Three indicator lamps stand in a column on the front of an outdoor electrical box, and this part keeps rain off them while letting people see which one glows, from the side too. Datum: the middle lamp's axis at the outer face of the front, which is 1.5 mm steel. Lamp heads are 14.6 mm across, stand 7 mm proud and are 24 mm apart vertically. A sponge gasket 2 mm thick, 38 × 92 mm with a 20 × 74 mm opening, lies between and must end up 1.3 mm thick whatever the assembler does. The steel has six 3.8 mm holes, coated with 80 µm of powder: at 41.5 mm above and below, and 14.5 mm to each side at 17 mm up and down. Room: 45 × 100 mm on the face, 20 mm forward; behind the steel, a flange of the box leaves 2 mm at the two left-hand holes once the front, which comes off, is in place. Sun, frost and a flame-retardant requirement apply. 2,000 a year.

Being seen from the side calls for a raised cap and not a flat pane. I mould it in clear, UV-stabilised, flame-retardant polycarbonate, with 2 mm walls so that it cools evenly.

The cap is 26 × 76 mm at its base and 14 mm high, with 6° sides that release from the tool. Its ceiling is 6.3 mm above the lamp heads.

Round it runs a 40 × 94 mm rim. A lip at the rim's edge, 1 mm wide and 1.3 mm deep, lands on the steel, so the gasket's squeeze is set by the moulding and not by hand pressure.

Six 3 mm pegs go through the steel and are heat-staked behind it into 6 mm heads, which leaves no loose fasteners. This is done with the front off the box, as the straight pegs stand 4.5 mm out behind the steel; the heads are 1 mm high and clear the flange by 2 − 1 = 1 mm. In the coated holes each has about 0.3 mm of play. Over a 50 K change the farthest peg moves 41.5 × 55×10⁻⁶ × 50 = 0.11 mm against the steel, well inside that play.

The model, in build123d:

```python
"""Window, as staked in place.

The origin is on the middle lamp's axis at the rim's underside, 1.3 mm in front of the steel's outer face; +Z points forward, +Y up.
With staked = False it is the moulding, its pegs still straight.
"""

from build123d import *

T = 1.5
RIM, CAP, RIM_LIP = (40, 94, 5), (26, 76, 3), 1
CAP_H, CAP_WALL, CAP_DRAFT = 14, 2, 6
GASKET = (RIM[0] - 2 * RIM_LIP, RIM[1] - 2 * RIM_LIP, RIM[2] - RIM_LIP)
GASKET_SET = 1.3
PEGS = [(0, -41.5), (0, 41.5), *[(x, y) for x in (-14.5, 14.5) for y in (-17, 17)]]
PEG_D, PEG_HEAD, PEG_GRIP = 3, (6, 1), GASKET_SET + T  # heads staked behind the steel
DRAFT = 1
HANG = (Align.CENTER, Align.CENTER, Align.MAX)
staked = True

head_d, head_h = PEG_HEAD
peg = PEG_GRIP if staked else PEG_GRIP + 1.5 * PEG_D
with BuildPart() as window:
    with BuildSketch():
        RectangleRounded(*RIM)
    extrude(amount=CAP_WALL, taper=DRAFT)
    with BuildSketch():
        RectangleRounded(*CAP)
    extrude(amount=CAP_H, taper=CAP_DRAFT)
    fillet(window.edges().group_by(Axis.Z)[-1], 1.5)
    with BuildSketch():
        RectangleRounded(CAP[0] - 2 * CAP_WALL, CAP[1] - 2 * CAP_WALL, 2)
    extrude(amount=CAP_H - CAP_WALL, taper=CAP_DRAFT, mode=Mode.SUBTRACT)
    fillet(window.edges(Select.LAST).group_by(Axis.Z)[-1], 0.5)
    fillet(window.edges().filter_by_position(Axis.Z, CAP_WALL - 0.01, CAP_WALL + 0.01), 0.6)
    with BuildSketch(), Locations(PEGS):
        Circle(PEG_D / 2)
    extrude(amount=-peg, taper=DRAFT)
    fillet(window.edges().filter_by(lambda e: e.is_closed).group_by(Axis.Z)[-1], 0.5)
    with BuildSketch():  # the lip lands on the steel and sets the gasket's squeeze
        RectangleRounded(*RIM)
        RectangleRounded(*GASKET, mode=Mode.SUBTRACT)
    extrude(amount=-GASKET_SET)
    if staked:
        with Locations(Pos(Z=-peg)), Locations(PEGS):
            Cylinder(head_d / 2, head_h, align=HANG)

result = window.part
```
